Behind the front panel of a rack module, this part ties the panel to the right-hand case wall and gives the latch lever's pivot screw its thread. Datum (mm): x from the module's middle, y back from the panel's face, z up from the underside.
- Panel: steel, back face at y=1.2; it has a bend relief up to z=2.1.
- Case wall: inner face at x=47.5.
- Pivot: M3 screw along x, from the right, at y=10, z=11. It carries up to 150 N fore and aft each time the module is swapped.
- Fan: side face at x=40, from y=2.2 back. A 1 mm shim in front of it reaches x=40.3.
- A nut of 6.3 mm diameter stands on the panel's back at x=44.3, z=35.3.
- The joint must also conduct to earth.
- Quantity: 20,000 a year.

Two faces at right angles and one thread call for an L with a single bend. It is stamped from 1.2 mm DC01 and laser-welded to the panel by its foot. It is painted with the panel, but the leg is masked so that it earths on the wall.

The sheet holds little more than two turns of M3, too few for a screw that takes 150 N at every swap. The leg therefore has a 4.2 mm hole for a clinch nut. With a nut shank 0.9 mm long, bearing on that hole is 150 / (4.2 × 0.9) = 40 MPa, which is low for this steel.

The height runs from z = 3, above the panel's relief, to z = 30, which stays 2.15 below the other nut. That gives 27 mm of foot to weld. The foot ends at x = 40.5, 0.2 short of the shim. The leg runs back to y = 15, 5 past the screw's centre.

The part in CadQuery (millimetres):

```python
"""Pivot bracket."""

import cadquery as cq

CASE_W = 105
BASE_T = 1
STEP_W = 4
CLINCH_D = 4.2
PANEL_T = 1.2
PANEL_BEND = 0.6
FANS_X = (-21.5, 20)
FAN = 40
BRACKET_END = 15
PIVOT_BRACKET_Z = (3, 30)
PIVOT_Y = 10
PIVOT_Z = 11
HALF = CASE_W / 2
LIP_X = HALF - STEP_W
FOOT_Y = 1.5 * PANEL_T
LEG_RIGHT = LIP_X - BASE_T - PANEL_T / 2
FOOT_END = FANS_X[1] + FAN / 2 + 0.5

# The faces of the sheet, outside and inside the bend
OUTER_X, INNER_X = LEG_RIGHT + PANEL_T / 2, LEG_RIGHT - PANEL_T / 2
OUTER_Y, INNER_Y = FOOT_Y - PANEL_T / 2, FOOT_Y + PANEL_T / 2

bracket = (
    cq.Workplane("XY", origin=(0, 0, PIVOT_BRACKET_Z[0]))
    .polyline(
        [
            (FOOT_END, OUTER_Y),
            (OUTER_X, OUTER_Y),
            (OUTER_X, BRACKET_END),
            (INNER_X, BRACKET_END),
            (INNER_X, INNER_Y),
            (FOOT_END, INNER_Y),
        ]
    )
    .close()
    .extrude(PIVOT_BRACKET_Z[1] - PIVOT_BRACKET_Z[0])
)
bracket = bracket.edges("|Z and >X and <Y").fillet(PANEL_BEND + PANEL_T)
bracket = (
    bracket.edges("|Z")
    .edges(cq.selectors.NearestToPointSelector((INNER_X, INNER_Y, sum(PIVOT_BRACKET_Z) / 2)))
    .fillet(PANEL_BEND)
)

pivot_hole = (
    cq.Workplane("YZ", origin=(LEG_RIGHT, PIVOT_Y, PIVOT_Z))
    .circle(CLINCH_D / 2)
    .extrude(PANEL_T, both=True)
)

result = bracket.cut(pivot_hole)
```
